Inside a robot's forearm joint, a 16 mm torch cable and two 6 mm leads pass through a steel spindle that turns ±190° at up to 425°/s. They must not rub on metal or on a metal edge.

Distances count from the floor of a recess in the spindle's front.
- Recess: 47.5 mm across, 4.3 mm deep.
- Spindle bore behind it: 42 mm, 116.7 mm long, ending in an edge.
- The forearm is bolted on in front afterwards. Its 45 mm hole starts at the recess's mouth and ends in an edge 26.3 mm ahead of the floor.

The part goes in from the front and must not creep out in service. Make 1,000 a year.

Acetal slides well against cable jackets and turns cleanly from tube.

The liner is 149 mm long, so it covers both metal edges: it stands 2 mm out of the forearm's hole in front and 4 mm out of the spindle behind. Its bore is 37 mm. The three cables fill about a quarter of that, and both mouths are chamfered.

A collar 47 mm across and 4 mm thick lies in the recess. The forearm closes over it with 0.3 mm of play, so the liner cannot walk out even if the press fit relaxes.

Only the first 30 mm behind the collar grip, at 42.09 mm in the 42 mm bore. A taper then leads to 41.4 mm for the remaining length, which slides in freely and keeps the pressing short. The nose is 41.4 mm too, well clear of the forearm's hole.

CAD program (CadQuery, mm):

```python
"""Spindle liner."""

import cadquery as cq

SPINDLE_X = (70, 191)
SPINDLE_BORE = 42
LINER_COLLAR = 4  # the spindle liner's collar lies in a recess of the spindle's nose, where the forearm shuts it in
LINER_END_X = SPINDLE_X[0] - 4
LINER_SEAT_X = SPINDLE_X[1] - LINER_COLLAR - 0.3
COLLAR_FLOOR_X = 213


def liner(bore, length, head, edge=0.8):
    """Pressed into a hollow shaft up to its collar, so that the cables rub on no metal; head stays outside the seat."""
    body = (bore - 0.6) / 2
    collar = (bore + 5) / 2
    seat = (bore + 0.09) / 2
    inside = (bore - 5) / 2
    return (
        cq.Workplane("XZ")
        .polyline([
            (inside + edge, -head),
            (body - edge, -head),
            (body, -head + edge),
            (body, -LINER_COLLAR),
            (collar - edge, -LINER_COLLAR),
            (collar, -LINER_COLLAR + edge),
            (collar, -edge),
            (collar - edge, 0),
            (seat, 0),
            (seat, 30),
            (body, 34),
            (body, length - edge),
            (body - edge, length),
            (inside + edge, length),
            (inside, length - edge),
            (inside, -head + edge),
        ])
        .close()
        .revolve(360, (0, 0, 0), (0, 1, 0))
    )


result = liner(SPINDLE_BORE, LINER_SEAT_X - LINER_END_X, COLLAR_FLOOR_X + 2 - LINER_SEAT_X)
```
